- Job: the pivot hub of a rocker that carries two track rollers under a small tracked machine. It swings a few degrees on a fixed 25 mm axle.
- Datum: the chassis face, measuring outward along the axle.
- Two side plates, 8 mm thick, are welded to the hub at 20 to 28 mm and 132 to 140 mm. Their holes are cut to suit it.
- Two flanged polymer bushes line it, one from each end: 25 mm bore, 28 mm outside, 19.5 mm long, with 1.5 mm flanges.
- A retaining washer stands at 142 mm. Hub and flanges must turn freely between it and the chassis.
- Load: 3,000 N upward at 80 mm, shock included.
- Mud and water; 240 a year.

The hub needs a true bore for two bushes and an outside that welds well. Precision tube in S235 has the outside as bought, so the piece is sawn to length and only its bush seats are machined.

At 34 × 3 mm, the bore would be 28 mm in name but could be 0.1 mm or more off, and the bushes need 28 H7 (0 to +0.021 mm) to stay put. That would leave no metal to bore the seats from. So the tube is 35 × 4 mm: its 27 mm bore leaves 0.5 mm a side for a seat of 28 H7, 20 mm deep, at each end. The plates' designer is asked to open their holes by 1 mm, to 35.4 mm. The bore stays free of paint.

The length is 138 mm, from 2 to 140 mm. With both flanges on, that leaves 0.5 mm at each end. The tube runs 18 mm past the inner plate toward the chassis, which spreads the bushes to 118.5 mm between centres. The outer one then takes 58% of the load: 1,730 N / (25 × 19.5 mm) = 3.5 MPa, which is light for a slow polymer bush.

The outer plate is welded right over a bush seat and pulls it out of round, so both seats are bored in line after welding, and the bushes go in after that.

CAD program (FreeCAD, mm):

```python
"""Rocker tube, along z from its inner end, which stands 2 mm out from the chassis face.

TRACK_Y, ROCKER_IN and ROCKER_OUT measure from the machine's middle, 145 mm inside that face.
"""

import FreeCAD as App
import Part
from FreeCAD import Vector

TRACK_Y = 225
ROCKER_T = 8
ROLLER_SPAN = 104
ROCKER_IN, ROCKER_OUT = 147, TRACK_Y + ROLLER_SPAN / 2 + ROCKER_T


def pipe(d, wall, length):
    return Part.makeCylinder(d / 2, length).cut(Part.makeCylinder(d / 2 - wall, length))


length = ROCKER_OUT - ROCKER_IN
p = pipe(35, 4, length)
p = p.cut(Part.makeCylinder(28 / 2, 20))  # the bushes' seats are 28 H7, bored in line after welding
p = p.cut(Part.makeCylinder(28 / 2, 20, Vector(0, 0, length - 20)))

result = p
Part.show(result)
```
